We need the corner piece that carries the front foot of a toy windmill. Take the corner, where two pin axes cross at 90 degrees, as datum.

- One pin comes in horizontally from the tower's base, the other vertically from the foot. Each neighbour's joint plane lies 15 mm from the corner.
- Pins are 6 mm across with four flats 5.2 mm apart, and reach 9.95 mm past the joint plane. Their collar is 6.8 mm across and stands 0.75 mm past it.
- Two sprung lips, 4 mm wide and 6 mm apart over their outer faces, catch on a ledge 9.2 mm past the plane. They face square to the plane of the two axes.
- A third kit pin should pass through the corner, square to both, as through a bar 9.8 mm thick.

A child pressing on the tower puts about 12 N down through the foot. The rotor passes 25 mm above the corner. Indoor use; 20,000 a year.

Two pins must lock at right angles and carry 12 N, so this is an ABS moulding: a knuckle 9.8 mm long with two arms that end 14.9 mm from the corner, 0.1 mm short of the joint planes.

Each arm is 8.8 mm across with flats 8 mm apart. Its socket is 6.1 mm with flats at 5.3, so the pin cannot turn, and a 7 mm counterbore takes the collar. Windows 1.2 x 5.4 mm open from both faces, and their outer edge, 5.8 mm from the corner, is the ledge for the lips. The third pin has a round hole through the knuckle, narrowest in its middle.

The worst bending is at an arm's counterbore: 12 N x 14 mm = 170 N mm on about 34 mm³, or 5 MPa.

The mould parts in the plane of the sockets. The two halves form the windows and the through hole, and one slide cores each socket. The knuckle tapers 1 degree both ways from that plane.

The part in CadQuery (millimetres):

```python
"""Elbow. A knuckle about z with a socket along x and one along y.
It lies on its side here: in the windmill x points down to the foot and y to the tower."""

import math
import cadquery as cq

DRAFT = 1.0
PITCH = 10
BEAM = 9.8
HOLE_D, HOLE_FLATS = 6.1, 5.3  # a round hole lets a pin turn, one with flats locks it
HOLE_DRAFT = 0.65  # a round hole is narrowest in its middle
COUNTERBORE_D = 7
CATCH = 4.2  # from a hole's middle to the ledge that a pin's lip snaps over
ELBOW_ARM, ELBOW_D, ELBOW_FLATS, ELBOW_WINDOW = 14.9, 8.8, 8, (1.2, 5.4)
KNUCKLE_D, KNUCKLE_FLATS = 9.8, 9


def keyed(d=HOLE_D, flats=HOLE_FLATS):
    """The kit's section: a circle with four flats."""
    return cq.Sketch().circle(d / 2).rect(flats, flats, mode="i")


def pin_hole(d=HOLE_D, draft=HOLE_DRAFT):
    """The cutter for one round hole through a beam, along z, with a counterbore at each end."""
    waist = d / 2 - CATCH * math.tan(math.radians(draft))
    return (
        cq.Workplane("XZ")
        .polyline([
            (0, -PITCH / 2),
            (COUNTERBORE_D / 2, -PITCH / 2),
            (COUNTERBORE_D / 2, -CATCH),
            (d / 2, -CATCH),
            (waist, 0),
            (d / 2, CATCH),
            (COUNTERBORE_D / 2, CATCH),
            (COUNTERBORE_D / 2, PITCH / 2),
            (0, PITCH / 2),
        ])
        .close()
        .revolve(360, (0, 0), (0, 1))
    )


less = BEAM * math.tan(math.radians(DRAFT))
sections = [
    keyed(KNUCKLE_D - abs(s) * less, KNUCKLE_FLATS - abs(s) * less).moved(cq.Location(cq.Vector(0, 0, s * BEAM / 2)))
    for s in (-1, 0, 1)
]
knuckle = cq.Workplane("XY").placeSketch(*sections).loft(ruled=True)

ledge = ELBOW_ARM - BEAM / 2 - CATCH
arm = cq.Workplane("YZ").workplane(offset=1.5).placeSketch(keyed(ELBOW_D, ELBOW_FLATS)).extrude(ELBOW_ARM - 1.5)

# the socket in an arm: keyed bore, counterbore and a window on each side
bore = cq.Workplane("YZ").workplane(offset=ledge - 1).placeSketch(keyed()).extrude(ELBOW_ARM - ledge + 1)
counterbore = cq.Workplane("YZ").workplane(offset=ledge + CATCH * 2).circle(COUNTERBORE_D / 2).extrude(BEAM / 2 - CATCH)
window = (
    cq.Workplane("XY", origin=(ledge - ELBOW_WINDOW[0] / 2, 0, -BEAM / 2))
    .rect(*ELBOW_WINDOW)
    .extrude(BEAM / 2, taper=HOLE_DRAFT)
    .mirror("XY", union=True)
)

part = knuckle
for angle in (0, 90):
    part = part.union(arm.rotate((0, 0, 0), (0, 0, 1), angle))
for angle in (0, 90):
    for cutter in (bore, counterbore, window):
        part = part.cut(cutter.rotate((0, 0, 0), (0, 0, 1), angle))

result = part.cut(pin_hole())
```
